This part carries the free end of a ball screw and stops the carriage in an overrun. Heights are from the module's back, widths from its centreline, depths from the face that meets the carriage.

- Ledges 15.5 mm high out to ±33.5 and 16 mm beyond, between walls 69 mm apart at their narrowest: M5 threads at ±28.5, depth 6.5; 5 mm pin holes at ±22, depth 10.5.
- A 4 mm aluminium end plate closes the body at depth 16, held by four M4 screws at ±38.5, 6.5 and 37.5 high.
- Screw axis 47.5 high; a 26 x 8 mm bearing at depth 5 to 13 must slide lengthwise.
- Buffers on the face: a 28 mm ring round the screw, and two 9 mm pins at ±28.5, 39 high.
- A grease nipple passes beneath, to depth 5.2, within ±6.5 and up to 31 high.
- Cover: underside 68.5 high, M4 screws at ±10, depth 5.
- Overrun: an estimated 6 kN on the screw axis.
- 400 a year, indoors.

The overrun decides the thickness. Six kilonewtons, 32 mm above the feet, tip the seat with about 190 N m. The two M5 screws are 9.5 mm from the rear edge and would have to hold 10 kN each, which is too much. The seat is therefore 16 mm thick and flush with the body's end, where the end plate backs it. The M5 screws, tightened to about 5.5 kN each, hold 105 N m; the other 85 N m, taken 22 mm above the feet, put about 2 kN on each of the plate's two upper M4 screws, which they can bear.

It is milled from 6061-T6, with feet and bearing bore in one set-up and the pin holes set from the bore. Two pressed dowels locate it.

The 26 mm bore is 12 mm deep from the rear and leaves the bearing 1 mm to slide. A 2 mm web separates it from the ring's 2 mm recess. The buffer pins sit in recesses 2.5 mm deep.

An arch, 18 mm wide with its top 31.4 mm above the module's back, lets the grease nipple pass. The narrow crown reaches 68.5 mm and carries the cover's threads.

The model, in build123d:

```python
"""X support seat. X is its width, Y its height from the module's back, and Z its depth from the face that meets the carriage."""

from typing import NamedTuple
from build123d import *

PY = (0, 1, 0)
PZ = (0, 0, 1)
NY = (0, -1, 0)
NZ = (0, 0, -1)
SIDES = (-1, 1)
ON_FLOOR = (Align.CENTER, Align.CENTER, Align.MIN)
PITCH = {2: 0.4, 3: 0.5, 4: 0.7, 5: 0.8, 6: 1.0}
CLEARANCE = {2: 2.4, 4: 4.5, 5: 5.5, 6: 6.6, 8: 9}
HEAD_BORE = {2: 4.4, 4: 8, 5: 10, 6: 11, 8: 14}
DOWEL_D = 5
DOWEL_DEPTH = 6.5
DOWEL_PRESS = DOWEL_D - 0.02
LEAD_IN = 0.5
PLATE_T = 12
SCREW_WAY_D = 20
TAIL_BEARING_D = 26
SUPPORT_DOWEL_Z = 10.5  # far back, so that a blow on the buffer bears on thick metal
SPIGOT_PLAY = 0.1
TAIL_BEARING_AT = 5
TAIL_FLOAT = 1
RING_D = 28
RING_SUNK = 2
PIN_D = 9
PIN_SUNK = 2.5
PIN_Y = 39
GUIDE_H = 24
RECESS_DEPTH = 1
LAND_DEPTH = 0.5
CORNER_R = 4.5
X_H = 71
X_AXIS = 47.5
X_BODY_L = 376
X_FLOOR = 8.4
X_LEDGE = 16
X_COVER_T = 2.5
X_SUPPORT_AT = 372
X_SUPPORT_BOLT_Z = 6.5
X_COVER_SCREW_Z = 5
X_SEAT_W, X_SEAT_SHOULDER, X_SEAT_CROWN, X_BOLT_X = 68, 52.5, 40, 28.5
X_SEAT_HEEL = 1.5
X_SEAT_DOWEL_X = 22
ARCH_W = 18
COVER_SCREW_X = 10
H = 72
COVER_T = 3
X_SUPPORT_T = PLATE_T + X_BODY_L - X_SUPPORT_AT  # the end plate backs this tall seat against a blow on its buffers
X_RAIL_SEAT = X_FLOOR - RECESS_DEPTH
X_LAND = X_LEDGE - LAND_DEPTH
X_BLOCK_TOP = X_RAIL_SEAT + GUIDE_H
X_UNDER_COVER, UNDER_COVER = X_H - X_COVER_T, H - COVER_T
ARCH_TOP = X_BLOCK_TOP


def whole(half, left=None):
    """An outline from its right half; symmetric, unless the left half is given too."""
    return [*half, *[(-x, *rest) for x, *rest in reversed(left or half) if x]]


X_SEAT = whole([
    (ARCH_W / 2, ARCH_TOP, CORNER_R), (ARCH_W / 2, X_LAND),
    (X_SEAT_W / 2 - X_SEAT_HEEL, X_LAND), (X_SEAT_W / 2, X_LAND + X_SEAT_HEEL),
    (X_SEAT_W / 2, X_SEAT_SHOULDER), (X_SEAT_CROWN / 2 - 0.5, X_SEAT_SHOULDER, CORNER_R), (X_SEAT_CROWN / 2 - 0.5, X_UNDER_COVER)])


class Holes(NamedTuple):
    """Like holes in one face: points are their mouths, out is the way that face looks."""
    kind: str  # drilled, tapped, reamed, jig reamed (to its floor), bored, milled, or chamfered: the far mouth of a reamed or bored hole
    points: list
    out: tuple
    d: float
    depth: float
    through: bool = False
    head_d: float = 0  # counterbore or, without a depth, countersink
    head_depth: float = 0

    @property
    def drill_depth(self):
        """A tap or reamer needs drilled room below it."""
        return self.depth + (0 if self.through else 2 * PITCH[self.d] if self.kind == "tapped" else 1 if self.kind == "reamed" else 0)

    @property
    def drill_d(self):
        return self.d - PITCH[self.d] if self.kind == "tapped" else round(self.d) - 0.2 if self.kind in ("reamed", "jig reamed", "chamfered") else self.d


def counterbored(points, out, size, depth, head_d=0, head_depth=0):
    """Through holes that sink a cap screw's head."""
    return Holes("drilled", points, out, CLEARANCE[size], depth, True, head_d or HEAD_BORE[size], head_depth or size + 0.5)


def pressed_dowels(points, out):
    return Holes("reamed", points, out, DOWEL_PRESS, DOWEL_DEPTH)


def pairs(x, y, *places):
    return [(side * x, y, z) for side in SIDES for z in places]


def tail_housing(axis, thickness):
    """The bearing slides in its bore; a web in front of it backs the buffer ring."""
    return {"screw way": Holes("drilled", [(0, axis, thickness)], PZ, SCREW_WAY_D, thickness, True),
            "bearing seat": Holes("bored", [(0, axis, thickness)], PZ, TAIL_BEARING_D, thickness - TAIL_BEARING_AT + TAIL_FLOAT),
            "ring seat": Holes("milled", [(0, axis, 0)], NZ, RING_D + SPIGOT_PLAY, RING_SUNK)}


X_SUPPORT_SEAT_HOLES = {
    **tail_housing(X_AXIS, X_SUPPORT_T),
    "pin seats": Holes("milled", pairs(X_BOLT_X, PIN_Y, 0), NZ, PIN_D + SPIGOT_PLAY, PIN_SUNK),
    "bolt holes": counterbored(pairs(X_BOLT_X, X_SEAT_SHOULDER, X_SUPPORT_BOLT_Z), PY, 5, X_SEAT_SHOULDER - X_LAND, 9),
    "dowel holes": pressed_dowels(pairs(X_SEAT_DOWEL_X, X_LAND, SUPPORT_DOWEL_Z), NY)}
COVER_THREADS = Holes("tapped", pairs(COVER_SCREW_X, UNDER_COVER, PLATE_T / 2), PY, 4, 6.7)
X_SUPPORT_SEAT_HOLES["cover threads"] = COVER_THREADS._replace(points=pairs(COVER_SCREW_X, X_UNDER_COVER, X_COVER_SCREW_Z))


def facing(out, point):
    """A place whose Z axis looks out of the face."""
    return Plane(origin=point, z_dir=out).location


def cut_holes(*groups):
    """Cuts the holes into the part that is being built."""
    for h in groups:
        with Locations(*[facing(h.out, p) * Pos(0, 0, -h.drill_depth) for p in h.points]):
            Cylinder(h.drill_d / 2, h.drill_depth, align=ON_FLOOR, mode=Mode.SUBTRACT)
        if h.drill_d < h.d or h.head_depth:
            d, depth = (h.head_d, h.head_depth) if h.head_depth else (h.d, h.depth)
            with Locations(*[facing(h.out, p) * Pos(0, 0, -depth) for p in h.points]):
                Cylinder(d / 2, depth, align=ON_FLOOR, mode=Mode.SUBTRACT)
        sink = LEAD_IN if h.kind in ("reamed", "jig reamed", "bored") else (h.head_d - h.d) / 2 if h.head_d and not h.head_depth else 0
        if sink:
            with Locations(*[facing(h.out, p) * Pos(0, 0, -sink) for p in h.points]):
                Cone(h.d / 2, h.d / 2 + sink, sink, align=ON_FLOOR, mode=Mode.SUBTRACT)


def section(outline, voids=(), z=0):
    """The sketch of an outline, with its corners rounded and its voids taken out."""
    with BuildSketch(Plane.XY.offset(z)) as sketch:
        Polygon(*[p[:2] for p in outline], align=None)
        for x, y, *radius in outline:
            if any(radius):
                fillet(sketch.vertices().sort_by_distance((x, y, 0))[0], *radius)
        for void in voids:
            Polygon(*void, align=None, mode=Mode.SUBTRACT)
    return sketch.sketch


outline = X_SEAT
thickness = X_SUPPORT_T
holes = X_SUPPORT_SEAT_HOLES.values()

with BuildPart() as part:
    extrude(section(outline), thickness)
    cut_holes(*holes)

result = part.part
```
